Behind a server's plastic inlet grille we need a radio shield that lets the air through and earths itself on the metal above and below. 50,000 a year.

Datum: x rearward from the panel's back, y from the centreline, z from the tray's underside.
- Tray floor: top at z = 1, from x = 0.5.
- Drive cage: underside at z = 27, from x = 11.7.
- Panel's rim round the shield: 161 wide inside, underside of its top at z = 25.9, back to x = 11.5.
- The panel carries the shield and slides the last 8.5 mm rearward into place.
- Grille: openings 3.7 x 6.4, pitch 4.7 x 7.4, rows at z = 6.1, 13.5 and 20.9, columns counted from y = 0. The lower two rows have columns -16, -4 to 6, 10, 15 and 16; the top row has -16 to -2, 2 to 11, 15 and 16. Besides these, three openings 3.7 x 2.7 at columns 12 to 14, z = 22.75, and one 13.1 x 2.7 at y = 0, z = 19.05.
- Panel pegs, 2 mm: (42, 15.5), (38, 4.2), (-25, 15), (-52, 15.5), (-52, 4.2).
- Passing through: 9 mm button (60.5, 13); 3 mm lamps (38, 11), (-29, 11); port shells 14.4 x 7 (-65, 12.5) and 7.8 x 3 (-40.5, 13.5); a bar 8.4 wide, z 22.2 to 25.3, at y = 0.

Keep plain air openings under 6 mm across. Air reaches 35 °C.

The shield has to be a spring and a sieve at once, so it is one strip of 0.2 mm stainless spring steel 301, 160 mm wide, stamped and bent.

Its lower edge turns back into a lip that presses on the tray's floor. The upper edge runs back under the cage and rises to a crest there. Both stand proud when free and touch along their length without screws. Bent sheet 160 mm long is seldom flat to 0.2 mm, so plain lips standing 0.1 mm proud would touch in places and gape between. Slots 5 mm wide at 10 mm pitch therefore part both lips into fingers, 5 mm wide and 7.5 mm at the two ends, which stand 0.3 mm proud. The lower slots run on round the bend, to z = 2.6. A finger pressed flat is then stressed to 700 MPa at most, and hard 301 yields above 900. The openings left over the floor are 5 x 1.6 mm, within the 6 mm limit. A straight end would butt against the floor's front edge as the panel slides rearward, so the lower lip's last 1.5 mm turns up by 0.7 mm and clears that edge by 0.4 mm. Bend radii are six thicknesses, to keep hard strip from cracking.

The air holes follow the grille's pitch, but each is split in two by a 0.5 mm rib. That leaves 4.2 x 3.2 mm, 5.3 mm corner to corner, and covers little of the grille's opening. The port cut-outs, 15 x 7.6 and 8.4 x 3.6 mm, clear their shells by 0.3 mm a side. A gap of 0.05 mm would be too tight, as the shells stand on the board and the shield hangs on the panel. The leakage through these gaps has to be measured. Five 2.1 mm holes take the pegs.

A notch lets the bar through. It stops at z = 21.9, 0.3 mm under the bar, so that it doesn't run into the air opening below. That opening would be 13.6 mm wide and miss the 6 mm limit, so two 0.5 mm ribs split it into three, each 4.2 mm wide. The notch is 9 mm wide, and the leakage through the 0.3 mm gap round the bar has to be measured too.

The part in FreeCAD (millimetres):

```python
"""Front screen. The shield behind the grille: its lips press on the tray's floor and under the cage, and it closes round the ports' shells.

The panel's back, x = 0 in the brief, is x = 29.5 here; y and z are the brief's."""

import math

import FreeCAD as App
import Part
from FreeCAD import Vector

HEIGHT = 50.35
SHEET = 1
WALL_TOP = HEIGHT - SHEET
TRAY_X = (41, 520)
PANEL_X = 27.5
PANEL_WALL = 2
POWER = (60.5, 13)
USB = (-65, 12.5)
MICRO_USB = (-40.5, 13.5)
LAMPS = (38, -29)
LAMP_Z = 11
GRILLE_PITCH = (4.7, 7.4)
GRILLE_Z = 6.1
GRILLE = [(i, row) for row in (0, 1) for i in (-16, *range(-4, 7), 10, 15, 16)] + [(i, 2) for i in (*range(-16, -1), *range(2, 12), 15, 16)]
SCREEN_T, SCREEN_PEGS = 0.2, [(42, 15.5), (38, 4.2), (-25, 15), (-52, 15.5), (-52, 4.2)]
TIE_W = 8.4
TIE_Z = (22.2, 25.3)
BAY_Z = (28, WALL_TOP - SHEET)


def strip(points, t, r):
    """Section of bent sheet about its middle line, inside radius r."""
    corners = [Vector(px, 0, pz) for px, pz in points]
    ways = [(b - a).normalize() for a, b in zip(corners, corners[1:])]
    radius = r + t / 2

    def side(offset):
        def shifted(p, way):
            return Vector(p.x - way.z * offset, 0, p.z + way.x * offset)

        line = [shifted(corners[0], ways[0])]
        for p, u, v in zip(corners[1:], ways, ways[1:]):
            half = u.getAngle(v) / 2
            reach = radius * math.tan(half)
            rise = radius * (1 / math.cos(half) - 1)
            line += [
                shifted(p - u * reach, u),
                shifted(p + (v - u).normalize() * rise, (u + v).normalize()),
                shifted(p + v * reach, v),
            ]
        return line + [shifted(corners[-1], ways[-1])]

    left, right = side(t / 2), side(-t / 2)[::-1]
    edges = []
    for line, following in ((left, right), (right, left)):
        last = line[0]
        for start, middle, end in zip(line[1::3], line[2::3], line[3::3]):
            edges.append(Part.LineSegment(last, start).toShape())
            edges.append(Part.Arc(start, middle, end).toShape())
            last = end
        edges.append(Part.LineSegment(last, line[-1]).toShape())
        edges.append(Part.LineSegment(line[-1], following[0]).toShape())
    return Part.Face(Part.Wire(edges))


def block(x, centre, w, h, depth):
    """Box from x on, centred on a point (y, z)."""
    y, z = centre
    return Part.makeBox(depth, w, h, Vector(x, y - w / 2, z - h / 2))


def rod(x, centre, d, depth):
    """Cylinder along x, centred on a point (y, z)."""
    return Part.makeCylinder(d / 2, depth, Vector(x, *centre), Vector(1, 0, 0))


def grille(x, rib, depth):
    """The inlet's openings, with ribs so wide between them, each split into two rows."""
    w, h = GRILLE_PITCH
    points = [(w * i, GRILLE_Z + h * (row + part)) for i, row in GRILLE for part in (-0.25, 0.25)]
    points += [(w * i, GRILLE_Z + 2.25 * h) for i in (12, 13, 14)]  # over the power button
    points += [(w * i, GRILLE_Z + 1.75 * h) for i in (-1, 0, 1)]  # under the bar
    return Part.makeCompound([block(x, p, w - rib, h / 2 - rib, depth) for p in points])


t, back, roof = SCREEN_T, PANEL_X + PANEL_WALL, BAY_Z[0] - SHEET
x = back + t / 2
end_x = back - 1

screen = strip(
    [(x + 6, SHEET + 0.5), (x + 4.5, SHEET - 0.24), (x, SHEET + 0.4), (x, roof - 1.3), (TRAY_X[0] + 0.5, roof - 1.3), (TRAY_X[0] + 3, roof + 0.46), (TRAY_X[0] + 5, roof - 0.8)],
    t,
    6 * t,
).extrude(Vector(0, 160, 0)).translated(Vector(0, -80, 0))

window = block(end_x, (0, (3.3 + roof - 3.2) / 2), 160, roof - 3.2 - 3.3, 2)
openings = grille(end_x, 0.5, 2).common(window)

tie_bottom = TIE_Z[0] - 0.3
tie = block(end_x, (0, (tie_bottom + roof) / 2), TIE_W + 0.6, roof - tie_bottom, 3.5)

ports = Part.makeCompound(
    [rod(end_x, POWER, 9.8, 2)]
    + [rod(end_x, (y, LAMP_Z), 3.5, 2) for y in LAMPS]
    + [rod(end_x, p, 2.1, 2) for p in SCREEN_PEGS]
    + [block(end_x, USB, 15, 7.6, 2), block(end_x, MICRO_USB, 8.4, 3.6, 2)]
)

# Slots part the lips into fingers; the lower ones run on round the bend, so that the fingers can spring
slots_y = [10 * i for i in range(-7, 8)]
lower_slots = Part.makeCompound([block(end_x, (y, (SHEET + 1.6) / 2), 5, SHEET + 1.6, 8) for y in slots_y])
upper_slots = Part.makeCompound([block(TRAY_X[0], (y, roof), 5, 4, 6) for y in slots_y])

result = screen.cut(openings).cut(tie).cut(ports).cut(lower_slots).cut(upper_slots).removeSplitter()
Part.show(result)
```
